Cover for the rear of an indoor lifting vehicle, 300 a year. From the floor under the vehicle's centre, it begins 122 mm back at the front cover and stands over 70 mm high skirts, whose faces lie 423.5 mm to each side and on a 623.5 mm arc; M3 threads wait 78.5 mm up, 131 and 275 mm back, in a plate at each side's seam 213 mm up, 131 mm back, and under the depth cameras' notches 551 mm back, 275 mm out. Electronics reach 218 mm high, the deck's support comes down to 227 mm, or to 222 mm within 335 mm of the centre, and lift parts rise up to 259 mm back and to each side. Pressure strips on the roof, 370 mm out, send their leads down through it 300 mm back. These look or reach out: a 78 mm square scanner 562 mm back, seeing above 175 mm; side scanners, 39 mm square, 184 mm back and 389 mm out, seeing from 182 to 200 mm; upright depth cameras 288 mm out, 123.5 mm up, tipped back 9 degrees; corner lights; a 112 x 44 mm oval button panel 136 mm up, 18.4 degrees off the middle toward the vehicle's right; and a 263 x 16 mm air grille 198 mm up, on M4 screws 310 mm apart.

At 300 a year an injection mould for a cover this large would not pay, so it is vacuum-formed from ABS sheet, with a 3 mm wall. The side and end walls lean by 2.5 degrees so that it leaves the form; only a flat land in the end wall, which the front cover needs round its charging block, leans by 1 degree.

The scanners set the shape. A shoulder at 175 mm lets the end scanner see over it, and a narrower upper tier rises to 224 mm. Its roof has 3 mm of air above the electronics and 3 mm below the deck's support.

The depth cameras look out of formed notches, whose back walls lean by 9 degrees like the cameras and whose inner sides splay by 22 degrees.

All openings are routed afterwards. The one in the roof is cut from a 690 mm square with 200 mm corners and clears the lift and the lower middle of the deck's support. Those for the side scanners cut aslant through shoulder and tier. The holes for M3 screws are 4 mm wide, so that the plastic can grow with warmth.

The model, in CadQuery:

```python
"""Rear shell. The origin is on the floor under the vehicle's centre; the vehicle's rear lies toward -X and its right toward -Y."""

import math
import cadquery as cq

SIDES = (1, -1)
CLEAR = {3: 3.4, 4: 4.5, 5: 5.5, 6: 6.6, 8: 9, 10: 11, 16: 17.5}


def sin(angle):
    return math.sin(math.radians(angle))


def cos(angle):
    return math.cos(math.radians(angle))


def tan(angle):
    return math.tan(math.radians(angle))


END_R, HALF_WIDTH, CORNER_R = 625, 425, 80  # the body's plan at the shell's lower edge
SHELL_Z, SHOULDER_Z, TIER_Z = 70.5, 175, 224
DRAFT, WALL = 2.5, 3
EASE = 0.4  # the sheet's free side lies a little fuller in its corners
SHOULDER_EDGE_R, TIER_EDGE_R, TIER_FOOT_R, CREASE_R, NOTCH_ROOT_R = 7, 7, 5, 6, 2.5
TIER_X, TIER_Y, TIER_R = 495, 387, 180  # the upper tier at its foot
SEAM_X, SEAM_GAP = 122, 1
TOP_OPENING = (690, 690, 200)  # length, width, corner radius
NOTCH_X, NOTCH_Y, NOTCH_Z = 546, 271, 77  # inner corner of a depth camera's notch, on its floor
NOTCH_LEAN, NOTCH_SPLAY = 9, 22
NOTCH_SCREW = (551, 275)
DEPTH_Y, DEPTH_Z, DEPTH_WINDOW = 288, 123.5, (84, 16)
PAD_X, PAD_W, PAD_TOP, PAD_DRAFT, PAD_RAMP, PAD_R = 625.5, 122, 139, 1, 45, 8  # flat land in the end wall, where the front cover has its charging block
CUP_ANGLE, CUP_Z, CUP_L, CUP_H = 18.4, 136, 112, 44
LIDAR_OPENING = (92, 82)
LIDAR_OPENING_X = 558
SIDE_LIDAR_X = 184
SIDE_LIDAR_OPENING = (46, 413, 207)  # length, edge on the shoulder, edge on the tier
LIGHT_ENDS = ((524, 340, 97), (446, 420, 92))  # upper corners of the notch over a corner light
LIGHT_FACING = 48
BEZEL_Z = 198
BEZEL_SLOT_H = 16
END_BEZEL = (333, 310, 263)  # length, screw centres, slot
SHELL_SCREW_X, SHELL_SCREW_Z = (-275, -131, 113, 131, 275), 78.5
SEAM_SCREW_X, SEAM_SCREW_Z = (113, 131), 213
SHELL_HOLE = 4  # wide, so that the plastic can grow
TRIM_R = 3.2  # inside corners of routed openings
GAP = 0.5  # round what looks through a shell
PINCH_Y = 370
PINCH_LEAD_X, PINCH_LEAD_HOLE = 300, 5
CUP_R = END_R - (CUP_Z - SHELL_Z) * tan(DRAFT)


def level(x, y, z):
    return cq.Plane((x, y, z), (1, 0, 0), (0, 0, 1))


def side_face(side, x, z):
    """The shell's outer face on a long side: local x along the body, local z outward."""
    foot_y, foot_z = (TIER_Y, SHOULDER_Z) if z > SHOULDER_Z else (HALF_WIDTH, SHELL_Z)
    return cq.Plane((x, side * (foot_y - (z - foot_z) * tan(DRAFT)), z), (-side, 0, 0), (0, side * cos(DRAFT), sin(DRAFT)))


def tier_end_face(z, y=0):
    return cq.Plane((-TIER_X + (z - SHOULDER_Z) * tan(DRAFT), y, z), (0, -1, 0), (-cos(DRAFT), 0, sin(DRAFT)))


def radial_face(angle, radius, z):
    """Upright plane that faces outward at a bearing from -X toward -Y."""
    return cq.Plane((-radius * cos(angle), -radius * sin(angle), z), (sin(angle), -cos(angle), 0), (-cos(angle), -sin(angle), 0))


def notch_face(side):
    """The leaning wall of a depth camera's notch, at the middle of its window."""
    x = -NOTCH_X + (DEPTH_Z - NOTCH_Z) * tan(NOTCH_LEAN)
    return cq.Plane((x, side * DEPTH_Y, DEPTH_Z), (0, -1, 0), (-cos(NOTCH_LEAN), 0, sin(NOTCH_LEAN)))


def rounded(length, width, radius=TRIM_R):
    return cq.Sketch().rect(length, width).vertices().fillet(radius)


def oblong(length, width, rotation=0):
    return cq.Sketch().slot(length - width, width, rotation)


def plan(z, inset=0):
    """Straight sides between two arcs about the centre."""
    end_r, half_width, corner_r = END_R - inset, HALF_WIDTH - inset, CORNER_R - inset
    cy = half_width - corner_r
    cx = math.sqrt((end_r - corner_r) ** 2 - cy**2)
    tx, ty = (c * end_r / (end_r - corner_r) for c in (cx, cy))
    return (
        cq.Workplane("XY", origin=(0, 0, z))
        .moveTo(cx, half_width)
        .lineTo(-cx, half_width)
        .tangentArcPoint((-tx, ty), relative=False)
        .threePointArc((-end_r, 0), (-tx, -ty))
        .tangentArcPoint((-cx, -half_width), relative=False)
        .lineTo(cx, -half_width)
        .tangentArcPoint((tx, -ty), relative=False)
        .threePointArc((end_r, 0), (tx, ty))
        .tangentArcPoint((cx, half_width), relative=False)
        .close()
    )


def border(faces):
    """The edges round a patch of faces."""
    edges = [e for f in faces for e in f.Edges()]
    return [e for e in edges if sum(e.isSame(other) for other in edges) == 1]


def skin(inset=0, skirt=0):
    """The solid under a shell's outer face, or with an inset its inner one; the shell's end toward -X."""
    low, ease = SHELL_Z - skirt, EASE * bool(inset)
    body = (
        plan(low, inset - skirt * tan(DRAFT))
        .extrude(SHOULDER_Z - inset - low, taper=DRAFT)
        .faces(">Z")
        .edges()
        .fillet(SHOULDER_EDGE_R - inset + ease)
    )
    back = inset * (1 - tan(DRAFT))
    tier = (
        cq.Workplane("XY", origin=(0, 0, SHOULDER_Z - inset))
        .placeSketch(rounded(2 * (TIER_X - back), 2 * (TIER_Y - back), TIER_R - back))
        .extrude(TIER_Z - SHOULDER_Z, taper=DRAFT)
        .faces(">Z")
        .edges()
        .fillet(TIER_EDGE_R - inset + ease)
    )
    body = body.union(tier)
    shoulder = body.faces("|Z").faces(">Z[-2]").val()
    body = body.newObject(shoulder.innerWires()[0].Edges()).fillet(TIER_FOOT_R + inset - ease)

    above = cq.Workplane("XY", origin=(-PAD_X, 0, low)).box(100, 3 * PAD_W, 200, centered=(True, True, False))
    body = body.union(charging_land(inset).intersect(above))
    on_land = [
        f
        for f in body.faces().vals()
        if f.BoundingBox().ylen < 2 * PAD_W and f.Center().x < -END_R + 20 and f.Center().z > low + 1
    ]
    body = body.newObject([e for e in border(on_land) if e.Center().z > low + 1]).fillet(PAD_R + inset)

    for side in SIDES:
        body = body.cut(camera_notch(side, inset))
        corner = cq.Vertex.makeVertex(-NOTCH_X, side * NOTCH_Y, NOTCH_Z)
        walls = [f for f in body.faces().vals() if f.BoundingBox().ylen < 80 and f.distance(corner) < 12]
        body = body.newObject(border(walls)).fillet(CREASE_R - inset + ease)
    return body


def charging_land(inset):
    """The flat land where the front cover has its charging block; it ramps down into the end wall."""
    face = cq.Plane((-PAD_X, 0, SHELL_Z), (0, -1, 0), (-cos(PAD_DRAFT), 0, sin(PAD_DRAFT)))
    back = inset * tan(PAD_RAMP / 2)
    length, width, radius = PAD_W - 2 * back, 2 * (PAD_TOP - SHELL_Z - back), PAD_R - back
    depth = 8
    grow = depth / tan(PAD_RAMP)
    foot = rounded(length + 2 * grow, width + 2 * grow, radius + grow)
    return (
        cq.Workplane(face)
        .workplane(offset=-inset)
        .placeSketch(rounded(length, width, radius), foot.moved(cq.Location(cq.Vector(0, 0, -depth))))
        .loft()
        .faces("<X")
        .edges()
        .fillet(PAD_R - inset)
    )


def camera_notch(side, inset):
    """The wedge that a depth camera looks out of."""
    floor, lean = NOTCH_Z - inset, cq.Vector(sin(NOTCH_LEAN), 0, cos(NOTCH_LEAN))
    back = inset * (1 - sin(NOTCH_LEAN)) / cos(NOTCH_LEAN)
    x, y = -NOTCH_X + back, NOTCH_Y - inset + back * tan(NOTCH_SPLAY)
    corners = [(x, side * y), (x, side * (y + 80)), (x - 60, side * (y + 80)), (x - 60, side * (y - 60 * tan(NOTCH_SPLAY)))]
    outline = cq.Wire.makePolygon([cq.Vector(px, py, floor) for px, py in corners[::side]], close=True)
    wedge = cq.Solid.extrudeLinear(outline, [], lean * ((SHOULDER_Z + 2 - floor) / cos(NOTCH_LEAN)))
    root = cq.Vertex.makeVertex(x, side * y, floor)
    return (
        cq.Workplane(obj=wedge)
        .edges()
        .filter(lambda e: e.distance(root) < 0.01)
        .fillet(NOTCH_ROOT_R + inset - 2 * EASE * bool(inset))
    )


def light_notch(side):
    """Plane and outline of the notch over a corner light."""
    face = radial_face(side * LIGHT_FACING, END_R, SHELL_Z)
    near, far = (face.toLocalCoords(cq.Vector(-x, -side * y, z)) for x, y, z in LIGHT_ENDS)
    corners = [(near.x, -TRIM_R - 1), (far.x, -TRIM_R - 1), (far.x, far.y), (near.x, near.y)]
    return face, cq.Sketch().polygon([*corners, corners[0]][::side]).vertices().fillet(TRIM_R)


def side_lidar_opening(side):
    """Plane and outline of the opening that is routed aslant through shoulder and tier."""
    length, edge_y, edge_z = SIDE_LIDAR_OPENING
    low = cq.Vector(-SIDE_LIDAR_X, side * edge_y, SHOULDER_Z)
    high = side_face(side, -SIDE_LIDAR_X, edge_z).origin
    face = cq.Plane((low + high) * 0.5, (-side, 0, 0), (0, side, 1))
    return face, rounded(length, (high - low).dot(face.yDir))


def shell_openings():
    """Routed openings of the shell: plane, outline, depth."""
    openings = [
        (level(0, 0, TIER_Z), rounded(*TOP_OPENING), 4),  # top opening
        (level(-LIDAR_OPENING_X, 0, SHOULDER_Z), rounded(*LIDAR_OPENING), 4),  # scanner opening
        (tier_end_face(BEZEL_Z), rounded(END_BEZEL[2] + 4, BEZEL_SLOT_H + 4), 4),  # end vent
        (radial_face(CUP_ANGLE, CUP_R, CUP_Z), oblong(CUP_L + GAP, CUP_H + GAP), 8),  # button cup opening
    ]
    for side in SIDES:
        openings.append((notch_face(side), oblong(*DEPTH_WINDOW, 90), 3.6))  # depth camera window
        openings.append((*light_notch(side), 28))  # corner light notch
        openings.append((*side_lidar_opening(side), 25))  # side scanner opening
    return openings


def shell_holes():
    """Drilled holes of the shell: plane and diameter."""
    drilled = [(tier_end_face(BEZEL_Z, way * END_BEZEL[1] / 2), CLEAR[4]) for way in SIDES]
    for side in SIDES:
        for row, z in ((SHELL_SCREW_X, SHELL_SCREW_Z), (SEAM_SCREW_X, SEAM_SCREW_Z)):
            drilled += [(side_face(side, -x, z), SHELL_HOLE) for x in row if x > SEAM_X]
        drilled.append((level(-NOTCH_SCREW[0], side * NOTCH_SCREW[1], NOTCH_Z), SHELL_HOLE))
        drilled.append((level(-PINCH_LEAD_X, side * PINCH_Y, TIER_Z), PINCH_LEAD_HOLE))
    return drilled


beyond_seam = cq.Workplane("XY", origin=(-SEAM_X - SEAM_GAP / 2, 0, 0)).box(2000, 2000, 1000, centered=(False, True, True))
part = skin().cut(skin(WALL, 5)).cut(beyond_seam)
for face, outline, depth in shell_openings():
    part = part.cut(cq.Workplane(face).workplane(offset=4).placeSketch(outline).extrude(-4 - depth))
for face, diameter in shell_holes():
    part = part.cut(cq.Workplane(face).workplane(offset=1).circle(diameter / 2).extrude(-WALL - 2))

result = part
```
